Air drawn through a small threaded stud passes a disc of woven wire that catches glass grit. This part keeps the disc in place. Depths are from the stud's end face.

- Bore in the stud: Ø6.5 H7, with its floor at 3.4 mm and a 0.3 mm chamfer at the entry. Above the entry is a Ø7.5 recess, 0.45 mm deep.
- The disc, Ø6.35 and 0.4 mm thick, lies on the floor over a Ø4 air passage. It must be clamped all round and the passage left clear.
- Nothing may stand out beyond the end face.
- The aluminium wall round the bore is only about 1 mm thick and threaded outside; it must not be swollen out of gauge.
- A blocked disc pushes outwards with up to 3 N. Pulses of air blow back through it for cleaning.
- No glue, which could run into the wire.
- 50,000 a year, used in damp indoor air.

With only 3 N to resist and a thin threaded wall outside, a light press is enough. Free-cutting brass C360 turns quickly from bar and takes a clean knurl; nickel plating keeps it from tarnishing.

A pilot 0.05 mm under the bore, with a 30 degree lead-in, starts it straight. Behind it a knurled band 1 mm long stands 0.08 mm over the bore across its crests. A short band swells the stud less than a press over the full length would.

The sleeve is 3 mm long, so it meets the disc just as its top comes flush. The flange is 7.3 mm across and 0.3 mm thick, which leaves 0.15 mm beneath it: the sleeve stops on the wire, not on the flange.

The bore is 5.2 mm, wider than the 4 mm passage, and still leaves an end face about 0.45 mm wide to clamp the disc. Its mouth has a 0.4 mm radius for the air.

CAD program (FreeCAD, mm):

```python
"""Filter sleeve."""

import math
import FreeCAD as App
import Part
from FreeCAD import Vector

SEAT_D = 6.5  # H7, for the filter sleeve
SLEEVE_FLANGE_D = 7.3
SLEEVE_FLANGE_T = 0.3
SLEEVE_BORE_D = 5.2
SLEEVE_MOUTH_R = 0.4
SLEEVE_L = 3
SLEEVE_PLAY = 0.05  # of the pilot in the seat
SLEEVE_PILOT_L = 1.1
SLEEVE_LEAD_IN = 0.3
SLEEVE_LEAD_ANGLE = 30
KNURL_PRESS = 0.08  # over the crests, in the seat
KNURL_L = 1
KNURL_RAMP = 0.15
SLEEVE_D = SEAT_D - SLEEVE_PLAY
KNURL_D = SEAT_D + KNURL_PRESS


def slope(angle):
    return math.tan(math.radians(angle))


out, crest, bore = SLEEVE_D / 2, KNURL_D / 2, SLEEVE_BORE_D / 2
knurl = SLEEVE_PILOT_L - SLEEVE_L
points = [Vector(r, 0, z) for r, z in (
    (bore, -SLEEVE_MOUTH_R),
    (bore, -SLEEVE_L), (out - SLEEVE_LEAD_IN * slope(SLEEVE_LEAD_ANGLE), -SLEEVE_L), (out, SLEEVE_LEAD_IN - SLEEVE_L),  # pilot
    (out, knurl - KNURL_RAMP), (crest, knurl), (crest, knurl + KNURL_L), (out, knurl + KNURL_L + KNURL_RAMP),  # knurl, drawn plain
    (out, -SLEEVE_FLANGE_T), (SLEEVE_FLANGE_D / 2, -SLEEVE_FLANGE_T), (SLEEVE_FLANGE_D / 2, 0),
    (bore + SLEEVE_MOUTH_R, 0),
)]
mid = SLEEVE_MOUTH_R * (1 - math.sqrt(0.5))
mouth = Part.Arc(points[-1], Vector(bore + mid, 0, -mid), points[0]).toShape()
section = Part.Face(Part.Wire(Part.makePolygon(points).Edges + [mouth]))
sleeve = section.revolve(Vector(0, 0, 0), Vector(0, 0, 1), 360)

result = sleeve
Part.show(result)
```
